Two oil cylinders tip a stair carrier's deck, and each foot stands between a pair of these brackets, 48 mm apart, on a 25 mm pin at x 323, z 130 (mm, x forward from midway between the axles, z from the floor), locked by a keeper with M6 screws at z 108, 15 mm either side of the pin. The brackets are welded to a 60 x 40 mm cross tube centred at (360, 54) and to a 60 mm wide floor tube at x 80 with its top at z 54, and an M10 bolt ties each pair at (72, 125). A cylinder pushes with up to 24.5 kN, forward and 17 degrees down at rest, almost straight down when extended; its 63 mm barrel, wider than the gap, begins 50 mm from the pin, and 1,200 brackets are made a year.

Half of 24.5 kN on a 25 mm pin in 6 mm plate, of which the hole's two 0.6 mm lead-ins leave 4.8 mm, gives 102 MPa of bearing pressure, which S355 takes easily. The plate is laser-cut, and its pin hole is reamed before welding.

At rest the push is mostly forward. A heel drops to z 40 and bears on the rear face of the cross tube, so the thrust doesn't hang on a weld alone. The pin is 76 mm above that tube's centre, and the push tries to lift the bracket's tail. Carrying the tail 280 mm back to the floor tube cuts the lift to (11,700 × 76 − 3,600 × 37) / 280 = 2.7 kN.

Between lug and tail the top edge stays at z 100, below the barrel. It rises again only to carry the tie bolt. Around the pin 15.5 mm of metal remains at the front and top.

The model, in CadQuery:

```python
"""Cylinder bracket, drawn flat: x forward from midway between the axles, y up from the floor, the plate's thickness along z."""

import cadquery as cq

AXLE_Z = 102
END_R = 80
KEEL_Z = AXLE_Z - END_R
BELLY_T = 2
BELLY_Z = KEEL_Z + BELLY_T
BEAM = (60, 30, 2)
CROSS_BEAM = (60, 40, 3)
CROSS_BEAM_X = 360
CROSS_BEAM_Z = 54
BEAM_TOP = BELLY_Z + BEAM[1]
LEAD_IN = 0.6
FOOT_X = 323
FOOT_Z = 130
PIN_D = 25
LUG_T = 6
TIE_X = 72
TIE_Z = 125
KEEPER_PITCH = 30
KEEPER_OFFSET = 22
CLEARANCE = {3: 3.4, 4: 4.5, 5: 5.5, 6: 6.6, 8: 9, 10: 11, 12: 13, 14: 15}


def plate(corners, thickness):
    """A plate through corners (x, y), or (x, y, radius) where they are rounded."""
    body = cq.Workplane("XY").polyline([c[:2] for c in corners]).close().extrude(thickness)
    for x, y, radius in (c for c in corners if len(c) == 3):
        body = body.edges(cq.selectors.NearestToPointSelector((x, y, thickness / 2))).fillet(radius)
    return body


FOOT_KEEPER_TAPS = [(FOOT_X + k * KEEPER_PITCH / 2, FOOT_Z - KEEPER_OFFSET) for k in (-1, 1)]

x1, top, heel, shelf = FOOT_X + 28, FOOT_Z + 28, CROSS_BEAM_X - CROSS_BEAM[0] / 2, CROSS_BEAM_Z + CROSS_BEAM[1] / 2
bracket = plate([(TIE_X - 17, BEAM_TOP), (heel - 30, BEAM_TOP, 20), (heel - 14, BEAM_TOP - 14), (heel, BEAM_TOP - 14), (heel, shelf), (x1, shelf),
                 (x1, top, 27), (FOOT_X - 28, top, 27), (FOOT_X - 33, 100, 25), (TIE_X + 50, 100, 40), (TIE_X + 10, TIE_Z + 17, 17), (TIE_X - 17, TIE_Z + 17, 17)], LUG_T)
bracket = (
    bracket.faces(">Z").workplane(origin=(0, 0, 0))
    .pushPoints([(FOOT_X, FOOT_Z)]).hole(PIN_D)
    .pushPoints([(TIE_X, TIE_Z)]).hole(CLEARANCE[10])
    .pushPoints(FOOT_KEEPER_TAPS).hole(6)
)

# the pin hole has a lead-in at both ends
pin_rims = cq.selectors.BoxSelector((FOOT_X - 1, FOOT_Z - 1, -1), (FOOT_X + 1, FOOT_Z + 1, LUG_T + 1))
bracket = bracket.edges(pin_rims).chamfer(LEAD_IN)

result = bracket
```
